Each motor of a quadcopter stands over a landing foot. The arm's flat underside must ride 13 mm above the ground.

Requirements, from the motor's axis:
- Four M3 button-head screws, heads 5.7 mm across, rise into the motor on a 16 mm circle, at 45° to the arm.
- Two opposite screws clamp the motor hard against the arm. Nothing soft may lie under their heads, and they must stay tight when the foot is taken off.
- The other two may hold the foot. They are 10 mm long, pass 5 mm of arm, and need 3 mm of thread.
- A bumper on the arm's end begins 11.5 mm outward.
- Landings are on grass, grit or concrete. The arm itself breaks at about 80 N, so the foot should take that and soften the blow.
- 12,000 a year.

Softening a blow on concrete calls for an elastomer, and 12,000 a year pays for a mould, so the foot is injection moulded in TPU. The parting lies on the face against the arm, and the flange's sides have 1° of draft.

A 3 mm flange lies under the arm and stops 0.7 mm short of the bumper. From it a cone with curved sides narrows from 14.4 mm to a 1.8 mm tip, which flattens under a hard landing and so spreads the load. A tapered hollow from above, 6.4 mm wide at its mouth, avoids a thick solid core.

The two kinds of screw need different holes. For the clamping pair, holes of 6.1 to 6.5 mm run right through, so the heads bear on the arm and the foot lifts off past them. For the other pair, 2 mm of TPU stays under the arm as a seat: 10 - 2 - 5 leaves the 3 mm of thread.

CAD program (CadQuery, mm):

```python
"""Foot. z = 0 is the tip."""

from math import pi, sin, tan
import cadquery as cq

FOOT_H = 13
M3_CLEAR = 3.2
MOTOR_PCD = 16
DRAFT = 1
FOOT_EDGE = [(0, 8.9, 5), (7.5, 11.2, 4), (11.2, 7, 3), (9, 0, 4)]
FOOT_T, FOOT_CONE_D, FOOT_TIP_D, FOOT_FLANK_R, FOOT_HOLLOW_D = 3, 14.4, 1.8, 13, 6.4
FOOT_SEAT, FOOT_HEAD_D = 2, 6.1


def both(half):
    """A whole outline from its half at x >= 0."""
    whole = half + [(-x, y, r) for x, y, r in reversed(half) if x]
    return [(x, y, r) for x, y, r in whole if x or r]


def flipped(corners, sx=1, sy=1):
    return [(sx * x, sy * y, r) for x, y, r in corners]


def pair(x, y):
    return [(-x, y), (x, y)]


def four(x, y):
    return pair(x, -y) + pair(x, y)


def rounded(plane, corners):
    """A closed polygon on a workplane, its corners (x, y, radius) rounded."""
    turns = []
    for before, (x, y, r), after in zip(corners[-1:] + corners[:-1], corners, corners[1:] + corners[:1]):
        at = cq.Vector(x, y)
        a, b = (cq.Vector(*before[:2]) - at).normalized(), (cq.Vector(*after[:2]) - at).normalized()
        half = a.getAngle(b) / 2
        turns.append((at + a * (r / tan(half)), at + (a + b).normalized() * (r * (1 / sin(half) - 1)), at + b * (r / tan(half))))
    wire = plane.moveTo(turns[-1][2].x, turns[-1][2].y)
    for start, middle, end in turns:
        wire = wire.lineTo(start.x, start.y).threePointArc((middle.x, middle.y), (end.x, end.y))
    return wire.close()


def head_holes(points, height):
    """Drafted holes for screw heads, from z = 0 up."""
    cone = cq.Solid.makeCone(FOOT_HEAD_D / 2 + 0.2, FOOT_HEAD_D / 2, height)
    return cq.Workplane("XY").pushPoints(points).eachpoint(lambda loc: cone.moved(loc))


MOTOR_HOLES = four(*[MOTOR_PCD / 2 * sin(pi / 4)] * 2)
FOOT_HOLES, CLAMPING_HOLES = MOTOR_HOLES[::3], MOTOR_HOLES[1:3]

shoulder = FOOT_H - FOOT_T
plate = rounded(
    cq.Workplane("XY", origin=(0, 0, FOOT_H)),
    both(FOOT_EDGE + flipped(FOOT_EDGE[-2::-1], 1, -1)),
).extrude(-FOOT_T, taper=DRAFT)
cone = (
    cq.Workplane("XZ")
    .moveTo(FOOT_CONE_D / 2, shoulder)
    .lineTo(0, shoulder)
    .lineTo(0, 0)
    .lineTo(FOOT_TIP_D / 2, 0)
    .radiusArc((FOOT_CONE_D / 2, shoulder), -FOOT_FLANK_R)
    .close()
    .revolve(360, (0, 0, 0), (0, 1, 0))
)
hollow = (
    cq.Workplane("XZ")
    .polyline([(0, FOOT_H), (FOOT_HOLLOW_D / 2, FOOT_H), (FOOT_HOLLOW_D / 2 - 0.3, 7), (1, 3.5), (0, 3.5)])
    .close()
    .revolve(360, (0, 0, 0), (0, 1, 0))
)
screw_holes = cq.Workplane("XY").pushPoints(FOOT_HOLES).circle(M3_CLEAR / 2).extrude(FOOT_H)

result = (
    plate.union(cone)
    .cut(hollow)
    .cut(screw_holes)
    .cut(head_holes(FOOT_HOLES, FOOT_H - FOOT_SEAT))
    .cut(head_holes(CLAMPING_HOLES, FOOT_H))
)
```
